When a cassette is lowered into a car player, two of these pins, 28 mm apart, find its locating holes, line it up and carry its thick edge. The pin stands on a 0.8 mm steel deck plate with a 2 mm hole for it; above the plate's top, the cassette's underside must come to rest at 4.0 mm, and while the cassette is raised that underside is at 14 mm. Take the locating hole as 4.0 mm at its smallest; the cassette arrives up to a millimetre out of place, a spring then holds it on its four seats with 1.7 N, the cabin shakes, and 400,000 pins are needed a year.

A stepped round pin suits cold heading, which forms it from wire without chips. Soft C10C steel also lets the 2 mm tail be spread under the plate, so no screw is needed. The pin is nickel plated.

From the plate up to 4.0 mm it is 4.6 mm across. That step is the cassette's seat. Above it a 3.8 mm land, 2.2 mm long, locates the hole with 0.2 mm of play.

The nose then tapers to 1.2 mm at a height of 8.5 mm. Its tip can enter a 4 mm hole that is up to 1.4 mm off centre, and the cone draws the cassette into line as it sinks. The raised cassette passes 5.5 mm above the tip. A seat's share of the 1.7 N is about 0.4 N, so strength doesn't decide any size.

The part in FreeCAD (millimetres):

```python
"""Guide pin."""

import math

import FreeCAD as App
import Part
from FreeCAD import Vector

T = 0.8
CASSETTE_THICK = 12
TAPE_Z = 10
TAIL = 2

outline = Part.makePolygon([
    Vector(0, 0, -T - 0.5),
    Vector(0, 0, 8.5),
    Vector(0.6, 0, 8.5),
    Vector(1.9, 0, 6.2),
    Vector(1.9, 0, TAPE_Z - CASSETTE_THICK / 2),
    Vector(2.3, 0, TAPE_Z - CASSETTE_THICK / 2),
    Vector(2.3, 0, 0),
    # tail head, as staked
    Vector(TAIL / 2, 0, 0),
    Vector(TAIL / 2, 0, -T),
    Vector(1.5, 0, -T),
    Vector(1.5, 0, -T - 0.5 + 0.3),
])
rounding = Part.Arc(
    Vector(1.5, 0, -T - 0.5 + 0.3),
    Vector(
        1.5 - 0.3 + 0.3 * math.sqrt(0.5),
        0,
        -T - 0.5 + 0.3 - 0.3 * math.sqrt(0.5),
    ),
    Vector(1.5 - 0.3, 0, -T - 0.5),
).toShape()
bottom = Part.makeLine(Vector(1.5 - 0.3, 0, -T - 0.5), Vector(0, 0, -T - 0.5))

profile = Part.Face(Part.Wire(outline.Edges + [rounding, bottom]))
result = profile.revolve(Vector(0, 0, 0), Vector(0, 0, 1), 360)
Part.show(result)
```
